- Closes the front end of a router's vacuum deck: eleven hollow planks, and a side profile at each edge.
- Datum: y from the deck's middle, z from its top, x forward from the side profiles' ends.
- The planks end 2.5 behind x 0, with a 3 mm rubber gasket in front. They are 40 high, with an M5 thread each at z -20: y 0, ±170, ±340, ±510, ±637 and ±721.
- Between the eleven planks and each profile, from y ±768 to ±830, lies an edge plank without vacuum, also 40 high. It ends at x 0, as the profiles do.
- Each profile has M6 threads at y ±799, z -90, and y ±898, z -66. Outside y ±840, rail blocks run off endways above z -53.
- Five valve necks, 22 thick, pass forward under the plate with their axes at z -151. Their handles turn from x 9 outward, and reach up to z -111.
- Inside, the pressure is up to 22 kPa below the room's.
- Operators lean and reach over it. 150 a year.

The plate has to seal over all eleven planks. It stops on the ends of the two side profiles and their edge planks, and that squeezes the 3 mm gasket to 2.5 beside them. Further in, the M5 screws set the squeeze, so they are tightened evenly. The vacuum only pulls it on harder.

I cut it from 6 mm 5052. That takes the countersinks of the M5 and M6 screws, so nothing stands proud, and it leaves 3 mm to the valve handles at x 9.

The outline follows the neighbours. The lower edge at z -138 passes 2 mm over the valve necks. Outside y ±840 the plate starts only at z -53, so the rail's end stays open and the blocks can run off. From there it covers the ledge out to y ±906 and slopes back in.

Laser cutting gives this outline and the fifteen holes from a flat blank. The corners have 3 mm radii, and the edges are broken before powder coating, as people touch them.

CAD program (CadQuery, mm):

```python
"""End plate. Here x runs backward, against the brief's: the front face is at x -6, the back at x 0."""

import cadquery as cq

BOTH = (-1, 1)
CLEARANCE = {3: 3.4, 4: 4.5, 5: 5.5, 6: 6.6, 8: 9, 10: 11}


def spaced(count, pitch, middle=0):
    return [middle + (k - (count - 1) / 2) * pitch for k in range(count)]


TABLE_W = 1680
EDGE = TABLE_W / 2
PLANK_H = 40
PROFILE_H = 138
LEDGE_TOP = -53
LEDGE_UNDER = -78
CAP_HOLES = [(-58, -66), (41, -90)]
END_T = 6
WIDE = 170
NARROW = 84
WIDE_Y = spaced(7, WIDE)
NARROW_Y = [s * (3.5 * WIDE + k * NARROW) for s in BOTH for k in (0.5, 1.5)]

# On the front face, points are given as (z, y)
FRONT = cq.Workplane("ZY", origin=(-END_T, 0, 0))
PLANK_END_BOLTS = [(-PLANK_H / 2, y) for y in WIDE_Y + NARROW_Y]
PROFILE_END_BOLTS = [(z, s * (EDGE - y)) for s in BOTH for y, z in CAP_HOLES]


def clear(body, d, points):
    """Countersunk clearance holes through the plate, from its front face."""
    return body.copyWorkplane(FRONT).pushPoints(points).cskHole(CLEARANCE[d], 2.24 * d + 0.2, 90)


END_EDGE = [(0, 0), (0, LEDGE_TOP), (-66, LEDGE_TOP), (-66, LEDGE_UNDER), (0, -PROFILE_H)]

plate = (
    cq.Workplane("YZ", origin=(-END_T, 0, 0))
    .polyline([(y - EDGE, z) for y, z in END_EDGE] + [(EDGE - y, z) for y, z in END_EDGE[::-1]])
    .close()
    .extrude(END_T)
    .edges("|X")
    .fillet(3)
)
plate = clear(plate, 5, PLANK_END_BOLTS)
plate = clear(plate, 6, PROFILE_END_BOLTS)

result = plate
```
